- Job: draws two conical brakes together to lock the tilt of an instrument's arm, and lets them go again, by hand.
- Datum: the outer face of a thrust ball bearing, 6 x 12 x 4.5 mm, on which the bolt presses.
- Going inward, the bolt passes a cone with a 6.2 mm bore. The far cone has an M6 thread from 21.5 to 32.5 mm behind the datum.
- Outside the datum, a hand lever 6 mm thick with a 5 mm bore must sit fast on the bolt.
- Load: 0.57 N·m from the lever, which gives about 850 N of pull. It is worked many times a day by different users.
- Wiped with alcohol.
- 200 a year.

This bolt is a clamp screw with a handle's seat on top. I turn it from 303, which resists the wipes and cuts cleanly.

The shank is plain for 18 mm and threaded M6 from there to 32, with a 2 mm relief in between. The full thread starts 20 behind the datum, 1.5 before the far cone, so the bolt can draw in without running out of thread. It ends 0.5 short of that cone's outer face.

The relief, 4.6 mm across, is the weakest section. 850 N pull it with 51 MPa and 0.57 N·m twist it with 30, together about 73 MPa against a yield near 240.

The head is 11 mm across and 2.5 high, so it covers most of the bearing's washer. Above it stands a seat of 5.03 mm, 6 high, knurled in the second set-up so that the pressed lever can't slip round.

The model, in FreeCAD:

```python
"""Pivot bolt. Its head presses the front cone through a thrust bearing, and its thread draws in the rear one."""

import FreeCAD as App
import Part
from FreeCAD import Vector

PITCH = {1.6: 0.35, 2: 0.4, 2.5: 0.45, 3: 0.5, 4: 0.7, 5: 0.8, 6: 1.0}  # ISO 261 coarse
PRESS = 0.03
PIVOT_D = 6
PIVOT_HEAD_D = 11
PIVOT_HEAD_H = 2.5
PIVOT_PLAIN = 18
PIVOT_L = 32
LEVER_T = 6
LEVER_BORE = 5


def spin(*points):
    """Revolves a half section of (diameter, z) points about Z."""
    half = [Vector(d / 2, 0, z) for d, z in points]
    face = Part.Face(Part.makePolygon(half + half[:1]))
    return face.revolve(Vector(0, 0, 0), Vector(0, 0, 1), 360)


def stud(d, length):
    """Half section of a threaded stud that hangs from z = 0, from its tip to its relief."""
    core, relief = d - 1.4 * PITCH[d], 2 * PITCH[d]
    return [(0, -length), (core, -length), (d, -length + (d - core) / 2), (d, -relief), (core, -relief), (core, 0)]


plain, top, seat = PIVOT_PLAIN, PIVOT_HEAD_H + LEVER_T, LEVER_BORE + PRESS
bolt = spin(*[(d, z - plain) for d, z in stud(PIVOT_D, PIVOT_L - plain)], (PIVOT_D, -plain), (PIVOT_D, 0), (PIVOT_HEAD_D, 0), (PIVOT_HEAD_D, PIVOT_HEAD_H),
            (seat, PIVOT_HEAD_H), (seat, top - 0.4), (seat - 0.8, top), (0, top))

result = bolt
Part.show(result)
```
